Needed: the right upper stay of a bicycle's rear frame, 20,000 a year. It runs from a screwed joint above the rear axle to the seat tube. Take the joint's end as datum, with x along the stay's plane toward the seat tube and y inward.

- The joint ends in a shoulder 22 mm across, with a spigot 18.2 mm across and 10 mm long pointing along x.
- The seat tube is 60 mm across. Its axis crosses the plane at x = 308, y = 68.5, within 9 degrees of square.
- A cross rod 14 mm thick lies on top of the stay at x = 206; its end is at y = 22.5.
- The mudguard's edge is at y = 40.5, and reaches forward to about x = 200.
- Over bumps the stay carries about 3 kN of thrust.
- It will be welded at both ends and to the cross rod, and used in rain. The welded frame is heat treated to T6.

The stay must run straight off the spigot, pass outside the mudguard and meet the seat tube beyond it. A bent tube does this in one piece, with no tooling beyond a bender.

I use 6061-T6 tube, 22 mm outside to match the shoulder, with a 1.8 mm wall that leaves an 18.4 mm bore for the spigot. Two gentle bends of 90 mm radius, just over four diameters, bring it inward. The upper end is mitred to the 60 mm seat tube. A 3 mm hole underneath, 16 mm from the lower end, vents the tube while it is welded.

The thrust gives 3,000 N / 114 mm² = 26 MPa. The bends carry the tube about 12 mm off the straight line between its ends, adding 36 N m / 534 mm³ = 67 MPa. Welding softens the tube to a yield of about 110 MPa, also under the cross rod, where the bending is near its greatest. So the 240 MPa of T6 counts only once the welded frame has been solution treated and aged again. Then, at 93 MPa against 240, there is room for the bending that the rest of the frame adds.

The part in CadQuery (millimetres):

```python
"""Seatstay right. The joint's end lies at x = 41, y = -68.5."""

from math import sin, tan
import cadquery as cq

WHEEL_R = 252
SEAT_TILT = 16
SEAT_FOOT = (374, 0, 236)
SEAT_TUBE_D = 60
SEAT_TUBE_L = 349
REAR_SPACING = 135
PLATE_T = 6
DROPOUT_T = 10
DROPOUT_Y = REAR_SPACING / 2 + PLATE_T + DROPOUT_T / 2
VENT_D = 3
STAY_WALL = 1.8
SEATSTAY_D, SEATSTAY_SLOPE, SEATSTAY_FOOT = 22, 25, (-8, 64.5)
SPLICE_FLAT = -3
BELT_GAP = 8
SPLICE_L = 41
SEAT = cq.Location(SEAT_FOOT, (0, 1, 0), -SEAT_TILT)
SEATSTAYS = cq.Location((SEATSTAY_FOOT[0], 0, WHEEL_R + SEATSTAY_FOOT[1]), (0, 1, 0), -SEATSTAY_SLOPE)
RIGHT, LEFT = -1, 1
SEATSTAY_Y = {side: DROPOUT_Y - DROPOUT_T / 2 - SPLICE_FLAT - BELT_GAP * (side == RIGHT) for side in (RIGHT, LEFT)}


def corner(a, b, c, r):
    """Start, middle and end of the arc of radius r in the corner at b."""
    u, v = (a - b).normalized(), (c - b).normalized()
    half = u.getAngle(v) / 2
    return b + u * (r / tan(half)), b + (u + v).normalized() * (r / sin(half) - r), b + v * (r / tan(half))


def bent(points, radius):
    """A path along straights, bent through corner points."""
    v = [cq.Vector(*p) for p in points]
    path = cq.Workplane("XY").moveTo(v[0].x, v[0].y)
    for a, b, c in zip(v, v[1:], v[2:]):
        start, middle, end = corner(a, b, c, radius)
        path = path.lineTo(start.x, start.y).threePointArc((middle.x, middle.y), (end.x, end.y))
    return path.lineTo(v[-1].x, v[-1].y).wire()


SEATSTAY_BEND = 90


def seatstay_path(side):
    return [(x, side * y, 0) for x, y in ((SPLICE_L, SEATSTAY_Y[side]), (90, SEATSTAY_Y[side]), (268, 39), (334, 12))]


side = RIGHT

stay = (
    cq.Workplane("YZ", origin=(SPLICE_L, side * SEATSTAY_Y[side], 0))
    .circle(SEATSTAY_D / 2)
    .circle(SEATSTAY_D / 2 - STAY_WALL)
    .sweep(bent(seatstay_path(side), SEATSTAY_BEND))
)

seat_tube = cq.Workplane("XY").circle(SEAT_TUBE_D / 2).extrude(SEAT_TUBE_L).val().moved(SEATSTAYS.inverse * SEAT)

vent = (
    cq.Workplane("XY", origin=(SPLICE_L + 16, side * SEATSTAY_Y[side], -SEATSTAY_D / 2))
    .circle(VENT_D / 2)
    .extrude(3)
)

result = stay.cut(cq.Workplane(obj=seat_tube)).cut(vent)
```
